A small fence swings about this part on the table of a sheet shear. Take the table's top as datum. The table is 4 mm thick and has an M4 thread right through; directly beneath it is solid iron, so nothing may stick out below.

The fence is 6 mm thick. Its hole is 6 mm, reamed, with a counterbore 8.5 mm across whose floor is 3.7 mm above the table. Sheet slides over and along the fence, so the top must stay below the fence's surface.

The fence must turn freely by hand without lifting or rattling, since its angle decides how true a mitre is. Users push sheet against it with perhaps 50 N. It comes out with a plain screwdriver when the fence is removed. Dry workshop, 1,000 a year.

Every diameter here is round one axis, so it is turned from 303 bar, which cuts well and doesn't rust, and then slotted.

The shank is 5.96 mm in the 6 mm hole, close enough for a true mitre and free enough to turn. It is 3.8 mm long and tightens down on the table itself. Its head therefore stops 0.1 mm above the counterbore's floor: the screw can be tight while the fence still swings. The head is 8 mm across and 2 mm high, so its top lies 0.2 mm below the fence's surface.

Below the shank there is a neck, 3 mm across and 1.1 mm long, where the thread runs out, so that the shoulder can seat. The M4 thread ends 3.9 mm down, 0.1 mm short of the iron. That leaves 2.8 mm of thread, four turns, enough for a part loaded only sideways. Thread-locker keeps it from working loose.

CAD program (build123d, mm):

```python
"""Pivot screw."""

from build123d import *

PIVOT_D, PIVOT_HEAD, PIVOT_HEAD_H, PIVOT_L, PIVOT_SLOT = 6, 8, 2, 3.8, 1.5
PIVOT_THREAD, PIVOT_NECK, PIVOT_NECK_L = 3.9, 3, 1.1  # M4 in the table alone, so that table and fence lift off as one
PLAY = 0.04
LOW = (Align.CENTER, Align.CENTER, Align.MIN)
HIGH = (Align.CENTER, Align.CENTER, Align.MAX)

with BuildPart() as screw:
    with Locations((0, 0, -PIVOT_THREAD)):
        Cylinder(2, PIVOT_THREAD - PIVOT_NECK_L, align=LOW)
    chamfer(screw.edges().sort_by(Axis.Z)[0], 0.4)
    Cylinder(PIVOT_NECK / 2, PIVOT_NECK_L, align=HIGH)
    Cylinder((PIVOT_D - PLAY) / 2, PIVOT_L, align=LOW)
    with Locations((0, 0, PIVOT_L + PIVOT_HEAD_H)):
        Cylinder(PIVOT_HEAD / 2, PIVOT_HEAD_H, align=HIGH)
        Box(2 * PIVOT_HEAD, PIVOT_SLOT, PIVOT_HEAD_H / 2, align=HIGH, mode=Mode.SUBTRACT)

result = screw.part
```
